- A robot's slewing axis must turn 180 degrees each way and then be stopped solidly a few degrees later. This lever is pushed over by a peg on the turning side until it rests against one of two fixed blocks.
- Datum: pivot axis and the flat seat under the lever.
- Slewing axis: parallel, 298 mm away. Peg: 32 mm diameter on a 211 mm radius, reaching down to 4 mm above the seat.
- Blocks: corners 36 mm from the pivot towards the slewing axis and 34 mm to each side, 26 mm high.
- Pivot pin: 24 mm journal, 20 mm high, under a head 30 mm across and 7 mm high.
- Turning drum: 168 mm radius. Free height: 41 mm.
- Worst load: 25 kN from the peg, square to the lever's flank.
- Oily, dusty air; 300 a year.

The lever works as a short beam: the peg pushes near the tip, a block holds the middle and the pin holds the end. With 92 mm between hub and tip centres it swings 24.5 degrees to a block, and the slewing axis stops about 2 degrees past 180.

The peg acts about 34 mm beyond the block's corner. The moment there is 25 kN × 34 mm = 850 N m, on a section 32 mm wide and 28 mm thick: about 180 MPa, which C45 bears without hardening. The hub radius is 20 mm and the tip's 12 mm, with straight flanks between them, so the metal lies towards the loaded middle.

It is milled from flat bar and blackened. The 24 mm bore is reamed. A recess 32 mm across and 8.3 mm deep takes the pin's head below the top face and leaves 0.3 mm of end play, so the lever swings freely.

The part in build123d (millimetres):

```python
"""J1 stop lever."""

import math
from functools import cache
from typing import NamedTuple
from build123d import *

STOCK = 3  # cast on wherever a face is machined
LEAD = 0.8  # lead-in on every seat and spigot
PITCH = {3: 0.5, 4: 0.7, 5: 0.8, 6: 1, 8: 1.25, 10: 1.5, 12: 1.75, 16: 2}
O_CORD, O_SQUEEZED, O_GROOVE = 3, 2.4, 4  # O-rings: cord, as squeezed, width of the groove


def polar(radius, angle, x=0, y=0):
    return x + radius * math.cos(math.radians(angle)), y + radius * math.sin(math.radians(angle))


def corners_of(half_x, half_y, x=0, y=0):
    return [(x + a * half_x, y + b * half_y) for a, b in ((1, 1), (-1, 1), (-1, -1), (1, -1))]


class Lever(NamedTuple):
    length: float
    hub: float  # radius
    tip: float  # radius
    t: float
    pin: tuple  # journal, its length, thread, length below the lever, head, head height
    block: tuple  # the corner that stops it: ahead of the pivot, to the side


J1_LEVER = Lever(92, 20, 12, 28, (24, 20, 10, 22, 30, 7), (36, 34))


def top(z, x=0, y=0):
    return Plane((x, y, z), (1, 0, 0), (0, 0, 1))


def on(plane, spot=(0, 0), up=0, spin=0):
    """The plane moved to a spot on it, lifted and spun."""
    return Plane(plane.from_local_coords((*spot, up)), plane.x_dir.rotate(Axis((0, 0, 0), plane.z_dir), spin), plane.z_dir)


def outline(points):
    """A face from corners (x, y), or (x, y, radius) where a corner is rounded."""
    corners, ends, edges = [Vector(*p[:2]) for p in points], [], []
    for k, (corner, point) in enumerate(zip(corners, points)):
        back, ahead = (corners[k - 1] - corner).normalized(), (corners[(k + 1) % len(points)] - corner).normalized()
        radius, half = point[2] if len(point) > 2 else 0, math.acos(max(-1, back.dot(ahead))) / 2
        leg = radius / math.tan(half)
        ends.append((corner + back * leg, corner + (back + ahead).normalized() * (radius / math.sin(half) - radius) if radius else None, corner + ahead * leg))
    for k, (start, middle, end) in enumerate(ends):
        if middle:
            edges.append(Edge.make_three_point_arc(start, middle, end))
        if (ends[(k + 1) % len(ends)][0] - end).length > 1e-6:
            edges.append(Edge.make_line(end, ends[(k + 1) % len(ends)][0]))
    face = Face(Wire(edges))
    return face if face.normal_at().Z > 0 else Face(Wire([edge.reversed() for edge in edges[::-1]]))


def oblong(length, width, radius=0, x=0, y=0):
    return outline([(*corner, radius) for corner in corners_of(length / 2, width / 2, x, y)])


def stadium(length, first, second):
    """Two circles on the x axis and their tangents."""
    angle = math.degrees(math.acos((first - second) / length))
    a, b, c, d = polar(first, angle), polar(first, -angle), polar(second, -angle, length), polar(second, angle, length)
    return Face(Wire([Edge.make_three_point_arc(a, (-first, 0), b), Edge.make_line(b, c), Edge.make_three_point_arc(c, (length + second, 0), d), Edge.make_line(d, a)]))


def spun(plane, profile):
    """A profile of (radius, height) revolved about the plane's normal."""
    return plane * Solid.revolve(Plane.XZ * outline(profile), 360, Axis.Z)


def rod(plane, diameter, low, high):
    return Solid.make_cylinder(diameter / 2, high - low, plane.offset(low))


def ring(plane, bore, diameter, low, high, edge=0):
    a, b = bore / 2, diameter / 2
    if not edge:
        return spun(plane, [(a, low), (b, low), (b, high), (a, high)])
    return spun(plane, [(a, low + edge), (a + edge, low), (b - edge, low), (b, low + edge), (b, high - edge), (b - edge, high), (a + edge, high), (a, high - edge)])


def slab(plane, sketch, high, draft=0, edge=0, foot=0):
    """A sketch raised from the plane, with draft, its top edge and its foot edge rounded."""
    solid = Solid.extrude_taper(sketch, (0, 0, high), draft) if draft else Solid.extrude(sketch, (0, 0, high))
    for radius, level in ((edge, high), (foot, 0)):
        if radius:
            solid = solid.fillet(radius, solid.edges().filter_by_position(Axis.Z, level - 0.01, level + 0.01).filter_by(Plane.XY))
    return plane * solid


def cut(*solids):
    add(list(solids), mode=Mode.SUBTRACT)


class Holes(NamedTuple):
    """Drilled, reamed, tapped or counterbored from a face; above: cast metal that the tool meets first."""
    face: Plane
    spots: list
    d: float
    depth: float
    kind: str = "drill"
    through: bool = True
    above: float = 0
    pitch: float = 0
    way: float = 0  # the tap's drill goes on to this depth
    tip: float = 140  # the drill's

    @property
    def lead(self):
        return self.pitch or PITCH[self.d]

    @property
    def drill(self):
        return round(self.d - self.lead + 0.01, 1) if self.kind == "tap" else self.d - 0.2 if self.kind == "ream" else self.d

    @property
    def drilled(self):
        return self.way or self.depth + (0 if self.through else 3 * self.lead if self.kind == "tap" else 2 if self.kind == "ream" else 0)

    def solids(self):
        wide, core, high = self.d / 2, self.drill / 2, self.above + 0.01
        profile = [(0, high), (wide, high), (wide, -self.depth)]
        if self.drilled > self.depth:
            profile += [(core, -self.depth), (core, -self.drilled)]
        point = 0 if self.through or self.kind == "spot" else core / math.tan(math.radians(self.tip / 2))
        return [spun(on(self.face, spot), profile + [(0, -self.drilled - point)]) for spot in self.spots]


class Bore(NamedTuple):
    """A round seat with a lead-in; cast: the hole that the casting brings."""
    face: Plane
    d: float
    depth: float
    cast: float = 0
    lead: float = LEAD
    above: float = 0
    fits: bool = False  # bored to size though it has no lead-in

    def solids(self):
        r = self.d / 2
        mouth = [(r + self.lead, 0.01), (r + self.lead, 0), (r, -self.lead)] if self.lead else [(r, self.above + 0.01)]
        return [spun(self.face, [(0, mouth[0][1]), *mouth, (r, -self.depth), (0, -self.depth)])]


class Facing(NamedTuple):
    """A round face, cleared to the given height; inside it a hole (cast) or a spigot that stays."""
    face: Plane
    d: float
    cast: float = 0
    high: float = STOCK + 1
    spigot: tuple = ()  # diameter, height

    def solids(self):
        if not self.spigot:
            return [rod(self.face, self.d, 0, self.high)]
        r, h = self.spigot[0] / 2, self.spigot[1]
        return [spun(self.face, [(r, 0), (self.d / 2, 0), (self.d / 2, self.high), (0, self.high), (0, h), (r - LEAD, h), (r, h - LEAD)])]


class Patch(NamedTuple):
    """A square-cornered face or pocket, with the cutter's radius in its corners."""
    face: Plane
    length: float
    width: float
    high: float = STOCK + 1
    corner: float = 10

    def solids(self):
        return [slab(self.face, oblong(self.length, self.width, self.corner), self.high)]


class Groove(NamedTuple):
    """Takes an O-ring of this bore in a flat face."""
    face: Plane
    bore: float
    depth: float = O_SQUEEZED

    def solids(self):
        return [ring(self.face, self.bore + O_CORD - O_GROOVE, self.bore + O_CORD + O_GROOVE, -self.depth, 0.01)]


def machine(features):
    """Takes the features off the piece that is being built: faces, then seats, then holes."""
    for kinds in ((Facing, Patch), (Bore,), (Groove, Holes)):
        if solids := [solid for feature in features if isinstance(feature, kinds) for solid in feature.solids()]:
            cut(*solids)


def lever_holes(lever):
    pin, length, _, _, head, _ = lever.pin
    return [Holes(top(lever.t), [(0, 0)], pin, lever.t, "ream"), Holes(top(lever.t), [(0, 0)], head + 2, lever.t - length + 0.3, "spot", False)]


def stop_lever(lever):
    with BuildPart() as part:
        extrude(stadium(lever.length, lever.hub, lever.tip), lever.t)
        machine(lever_holes(lever))
    return part.part


@cache
def make_j1_stop_lever():
    return stop_lever(J1_LEVER)


result = make_j1_stop_lever()
```
